This part lines the recess round a thermocycler's well block and leads spills to two drains. Datum: block centre, heat sink's top; x rearward, z up, mm.

- Block: flange 79 x 115, top at z 7, with eight clamp ears, 8 wide, that reach x ±45.5 at y ±16 and ±48; wells above it fill 70.2 x 106.2.
- Deck opening: x -50.6 to 58.1, y ±71.6, with a finger notch in front to x -58.1; underside z 22, top 24.5.
- Gaskets, 1.3 squeezed, lie on flange, sink and under the deck.
- Six M3 screws come from below at (±53.5, 0 and ±32).
- Plate: 85.48 x 127.76; fingers need 12 in front and behind.
- Two levers, 3 thick, at y ±63.6 reach in from the rear to x -40; their underside is at z 7.7 through the rear wall, 3.7 just inside it and 5.2 at the tips.
- Drains: through 9 mm holes at (50.5, ±63.6) into 6 mm bore hoses.
- Four guide studs with 4 mm stems: (±34, ±71), z 15.
- 4 to 99 °C, 141 in a fault; ethanol, bleach.
- 1,000 yearly.

Walls, seats for seals, troughs and drains in one jointless piece point to a moulding. PPS-GF40 stands 141 °C, ethanol and dilute bleach. Walls are 2 mm with 1 degree of draft, save the troughs' floors at 1.5 mm, the spouts at 1.25 mm with half a degree, and the walls that troughs and rib share at 3.1 mm. The outside roots of rib and troughs are rounded to 1 mm.

The floor's window clears the wells by 0.5 mm and laps the flange for its gasket. A rib reaches down to the sink's gasket, and a 2 mm ledge carries the deck's.

Each lever lies in a trough 4.4 mm wide. Its floor falls 1.5 degrees, 2.4 mm over its length, to a spout with a 4 mm bore. The levers enter over a sill 0.4 mm below them, so water has to rise 4.5 mm above the spout before it spills over. The window edges lean 3 degrees so that the mould's halves can shut on each other there without a slide.

Six gusseted bosses take heat-set inserts. The stud holes are drilled afterwards, which also saves slides, and the studs fill them. The side walls have no other holes, because splashes could leave the recess through them.

CAD program (build123d, mm):

```python
"""Tray. Lines the recess. Spills and dew run into two closed troughs and out through their spouts; the levers come in over a sill.
The brief's datum, the block's centre on the heat sink's top, lies at (-6, 0, 88.5) here."""

from math import radians, tan
from build123d import *

RIGHT, LEFT = -1, 1
SIDES = (RIGHT, LEFT)
SHEET = 2.5
WALL = 2
DRAFT = 1
TOP = 113
UNDER_DECK = TOP - SHEET
BLOCK_X = -6
BLOCK_Z = 92.5
FLANGE = (79, 115)
FLANGE_T = 3
PELTIER_T = 3.6
FOIL_T = 0.2
SINK_Z = (78, BLOCK_Z - PELTIER_T - 2 * FOIL_T)
RECESS_X, RECESS_Y, NOTCH = (-56.3, 51.8), 71.3, (-63.8, 41, 46.5)  # clears an SBS plate, 127.76 x 85.48
SQUEEZED = 1.3
TRAY_Z = [BLOCK_Z + FLANGE_T + SQUEEZED + z for z in (0, WALL)]
LEDGE, LEDGE_Z, RECESS_R = 2, UNDER_DECK - SQUEEZED, 6  # carries the gasket under the deck
RIB, RIB_FOOT, GUSSET, ROOT_R = (96, 121), SINK_Z[1] + SQUEEZED, (3, 4), WALL / 2
TROUGH_X, TROUGH_Z, TROUGH_FALL, SILL_Z, LEVER_SLOT = (-47.5, 47), 91.3, 1.5, 95.8, 4.4
WINDOW_W, SHUT_OFF = 5.2, 3  # the levers' windows: width at the sill, and the lean of their edges
DRAIN_X = 44.5
SPOUT = (6.5, 4, 12)
TRAY_SCREWS = [(BLOCK_X + s * 53.5, y) for s in SIDES for y in (-32, 0, 32)]
STUDS = [(BLOCK_X + k * 34, s) for k in SIDES for s in SIDES]
STUD_Z = 103.5
LEVER_Y = 63.6
LEVER_TOP = 99
UP = (0, 0, 1)
DOWN = (0, 0, -1)
CUT, BASE = Mode.SUBTRACT, (Align.CENTER, Align.CENTER, Align.MIN)


def both(half, middle=0):
    return middle - half, middle + half


def rect(u, v, r=0, mode=Mode.ADD):
    """A rectangle between limits, in the current sketch."""
    with Locations((sum(u) / 2, sum(v) / 2)):
        size = abs(u[1] - u[0]), abs(v[1] - v[0])
        RectangleRounded(*size, r, mode=mode) if r else Rectangle(*size, mode=mode)


def level(z):
    """The flat faces at a height, in the current part."""
    return faces().filter_by(Axis.Z).filter_by_position(Axis.Z, z - 0.01, z + 0.01)


def slab(x, y, z, r=0, mode=Mode.ADD, draft=0):
    """A box between limits, with rounded upright corners; it narrows from z[0] to z[1] by the draft."""
    with BuildSketch(Plane.XY.offset(z[0])) as plan:
        rect(x, y, r)
    extrude(plan.sketch, z[1] - z[0], taper=draft, mode=mode)


def rod(d, length, at=(0, 0, 0), way=UP, mode=Mode.ADD, draft=0):
    with Locations(Plane(at, z_dir=way)):
        Cone(d / 2, d / 2 - length * tan(radians(draft)), length, align=BASE, mode=mode) if draft else Cylinder(d / 2, length, align=BASE, mode=mode)


def recess_corners():
    half = [(RECESS_X[1], RECESS_Y), (RECESS_X[0], RECESS_Y), (RECESS_X[0], NOTCH[2]), NOTCH[:2]]
    return half + [(x, -y) for x, y in reversed(half)]


def recess(grow, z):
    """Plan of the recess round the block, with the finger notch at its front."""
    with BuildSketch() as plan:
        Polygon(*recess_corners(), align=None)
        fillet(vertices(), RECESS_R)
        if grow:
            offset(amount=grow)
    return Pos(0, 0, z) * plan.sketch


def trough(s, wall, top, floor):
    """The channel under a lift lever, grown by its wall; its floor falls toward the spout."""
    with BuildPart() as p:
        slab((TROUGH_X[0] - wall, TROUGH_X[1] + wall), both(LEVER_SLOT / 2 + wall, s * LEVER_Y), (top, floor), draft=DRAFT)
        with Locations(Pos(DRAIN_X, s * LEVER_Y, floor) * Rot(0, TROUGH_FALL, 0)):
            Box(100, 20, 10, align=(Align.MAX, Align.CENTER, Align.MAX), mode=CUT)
        if not wall:  # as round as the lever's foot allows
            fillet(edges().filter_by(lambda e: e.center().Z < top - 1 and abs((e % 0).X) > 0.9), 0.5)
    return p.part


def lever_window(s):
    """The halves of the mould shut on each other across it."""
    with BuildPart() as p:
        slab((TROUGH_X[1] + WALL, RECESS_X[1] + 3), both(WINDOW_W / 2, s * LEVER_Y), (SILL_Z, LEDGE_Z - WALL), draft=SHUT_OFF)
    return p.part


def tray_hollow():
    with BuildPart() as p:
        extrude(recess(-WALL, TOP), TRAY_Z[1] - TOP, taper=DRAFT)
        fillet(faces().sort_by(Axis.Z)[0].edges(), 0.8)
        for s in SIDES:
            add(trough(s, 0, LEVER_TOP + 1, TROUGH_Z))
            slab((TROUGH_X[1] - 1, TROUGH_X[1] + WALL + 0.5), both(LEVER_SLOT / 2, s * LEVER_Y), (LEVER_TOP + 1, SILL_Z), draft=DRAFT)
            rod(SPOUT[1], SPOUT[2] + TROUGH_Z - RIB_FOOT + 1, (DRAIN_X, s * LEVER_Y, TROUGH_Z + 1), DOWN, draft=DRAFT / 2)
    return p.part


under = LEDGE_Z - WALL
with BuildPart() as p:
    extrude(recess(0, LEDGE_Z), TOP - LEDGE_Z, taper=DRAFT)
    extrude(recess(LEDGE, under), WALL)
    extrude(recess(0, under), TRAY_Z[0] - under, taper=DRAFT)
    slab(both(RIB[0] / 2, BLOCK_X), both(RIB[1] / 2), (TRAY_Z[0], RIB_FOOT), 4, draft=DRAFT)
    add([trough(s, WALL, TRAY_Z[0], RIB_FOOT) for s in SIDES])
    for z, r in ((under, ROOT_R / 2), (TRAY_Z[0], ROOT_R)):  # roots of the ledge, and of rib and troughs
        fillet(level(z)[0].inner_wires()[0].edges(), r)
    slab(both(RIB[0] / 2 - WALL, BLOCK_X), both(RIB[1] / 2 - WALL), (RIB_FOOT, TRAY_Z[0]), 2, CUT, DRAFT)
    fillet(level(TRAY_Z[0]).sort_by(SortBy.AREA)[-1].edges(), ROOT_R)
    for s in SIDES:
        rod(SPOUT[0], SPOUT[2] + 0.5, (DRAIN_X, s * LEVER_Y, RIB_FOOT + 0.5), DOWN, draft=DRAFT / 2)
        add(lever_window(s), mode=CUT)
    add(tray_hollow(), mode=CUT)
    slab(both(FLANGE[0] / 2 - 3.9, BLOCK_X), both(FLANGE[1] / 2 - 3.9), TRAY_Z, 4, CUT)
    for x, y in TRAY_SCREWS:
        flange = BLOCK_X + (FLANGE[0] / 2 + 0.5) * (1 if x > BLOCK_X else -1)
        slab((flange, x), both(GUSSET[0] / 2, y), (TRAY_Z[0], TRAY_Z[0] - GUSSET[1]), draft=DRAFT)
        rod(7.4, TRAY_Z[0] - SINK_Z[1], (x, y, TRAY_Z[0]), DOWN, draft=DRAFT)
        rod(4, 7.5, (x, y, SINK_Z[1]), mode=CUT)
    for x, s in STUDS:  # drilled and reamed after moulding
        rod(4, 3, (x, s * RECESS_Y, STUD_Z), (0, -s, 0), CUT)

result = p.part
```
